Where the rear cross member of a paddock stand meets its side arms, the load turns a 60° corner between two thin aluminium boxes. We need something inside the joint that stops the walls from folding.

The cross member's mouth is 76 x 36 mm inside, with 1 mm inside corners, and its end is cut square. The arm's mitred end closes against it, and the seam is welded all round from outside. After that nobody can reach in.

The corner passes up to 130 N m, overload included. You may use the last 10 mm inside the mouth. Rain that gets into the arm has to run on into the cross member, whichever way up the piece is fitted. Each stand has two such corners, so 4,000 a year.

A flat plate across the mouth is enough: it ties all four walls together in their own plane, where a plate is stiffest. I make it 4 mm thick, twice the 2 mm usual in such boxes, so that it takes the heat of the seam.

It measures 75.7 x 35.7 mm with 1 mm corners. That leaves 0.15 mm a side, so it drops in by hand and the gap is still small enough to weld. It is tacked flush with the mouth, and the outer seam then runs through into it.

Each long edge has two half-round notches of 3 mm radius, 20 mm either side of the middle. Water passes through them, and because the pattern is symmetrical the plate can't be fitted wrongly.

The material is 5052-H32 sheet, which welds to the boxes. Laser cutting gives outline and notches in one pass.

CAD program (FreeCAD, mm):

```python
"""Bulkhead."""

import FreeCAD as App
import Part
from FreeCAD import Vector
from math import radians, sin

TUBE, TUBE_R = 40, 3
TUBE_WALL = 2
KNEE_ANGLE = 30
CROSS_W = TUBE / sin(radians(KNEE_ANGLE))
BULKHEAD_T, BULKHEAD_PLAY = 4, 0.3  # tacked into each mouth of the cross member; the mitre's seam runs through into it
DRAIN_D, DRAIN_Y = 6, 20  # under the cross member, and past the bulkheads

width, height = (size - 2 * TUBE_WALL - BULKHEAD_PLAY for size in (CROSS_W, TUBE))
bulkhead = Part.makeBox(width, height, BULKHEAD_T, Vector(-width / 2, -height / 2, 0))
corners = [e for e in bulkhead.Edges if e.BoundBox.ZLength > BULKHEAD_T / 2]
bulkhead = bulkhead.makeFillet(TUBE_R - TUBE_WALL, corners)
drains = [
    Part.makeCylinder(DRAIN_D / 2, BULKHEAD_T + 2, Vector(x, y, -1))
    for x in (-DRAIN_Y, DRAIN_Y)
    for y in (-height / 2, height / 2)
]
bulkhead = bulkhead.cut(drains)

result = bulkhead
Part.show(result)
```
